Four of these join a servomotor's leads to its power plug. Positions are in front of the face that the socket is screwed to; minus is behind it. For the earth pin, they all move 2 mm forward.
- Plug: takes a 3.6 mm round pin, whose tip must be at 23 mm.
- Insulating body: 3.8 mm hole, with a stop face 6.2 mm across at 5.4 mm, facing back.
- Retaining plate: front face at 2.7 mm, with a 4.3 mm hole. It goes on after the pin and must take the plug's push.
- The pin must find its own way into the plug.
- Lead: 1.5 mm² stranded copper, joined before the pin is fitted from behind. The tail may reach to -8 mm.
- 6.2 A continuous, 25 A at peaks.
- 16,000 a year.

A round pin with one collar is a job for the lathe, and C360 brass turns fast. A 3 µm silver coat keeps the contact resistance low. At 25 A the 3.6 mm shank carries only 2.5 A/mm².

The collar is 5.4 mm across and runs from 2.7 to 5.2 mm. It is caught between the plate and the body's stop with 0.2 mm of play. The shank has 0.2 mm in its hole as well, so the pin floats and lines itself up with the plug. A tapered tip leads it in. The collar is wider than the plate's hole, so the plug's push goes into the plate.

The tail is a 4 mm barrel that passes through the plate and ends at -5 mm. Its 1.8 mm bore, 6 mm deep, takes the strands and is crimped on them. Free-cutting brass can crack when crimped, so the barrel's 1.1 mm wall has to be proved by test.

The model, in CadQuery:

```python
"""Contact pin."""

import math
import cadquery as cq

FRAME_GAP = 1.2
RETAINER_T = 1.5
PIN_D, PIN_TIP = 3.6, 23
PIN_PLAY, PIN_SEAT, PIN_COLLAR, PIN_BARREL, PIN_BORE, PIN_END = 0.2, 5.4, 5.4, 4, 1.8, -5  # the pins float; crimp for 1.5 mm2


def tan(degrees):
    return math.tan(math.radians(degrees))


CARRIER_BACK = FRAME_GAP + RETAINER_T
PIN_OUT = [(0.8, PIN_TIP), (PIN_D / 2 - 0.3, PIN_TIP - 0.5), (PIN_D / 2, PIN_TIP - 1.4), (PIN_D / 2, PIN_SEAT - PIN_PLAY), (PIN_COLLAR / 2, PIN_SEAT - PIN_PLAY), (PIN_COLLAR / 2, CARRIER_BACK)]
PIN_TAIL = [(PIN_BARREL / 2 - 0.2, PIN_END), (PIN_BARREL / 2, PIN_END + 0.2), (PIN_BARREL / 2, CARRIER_BACK)]
PIN_CRIMP = 6  # depth of the crimp barrel
points = [(0, PIN_TIP), *PIN_OUT, *PIN_TAIL[::-1], (PIN_BORE / 2, PIN_END), (PIN_BORE / 2, PIN_END + PIN_CRIMP), (0, PIN_END + PIN_CRIMP + PIN_BORE / 2 / tan(59))]

result = cq.Workplane("XZ").polyline(points).close().revolve(360, (0, 0, 0), (0, 1, 0))
```
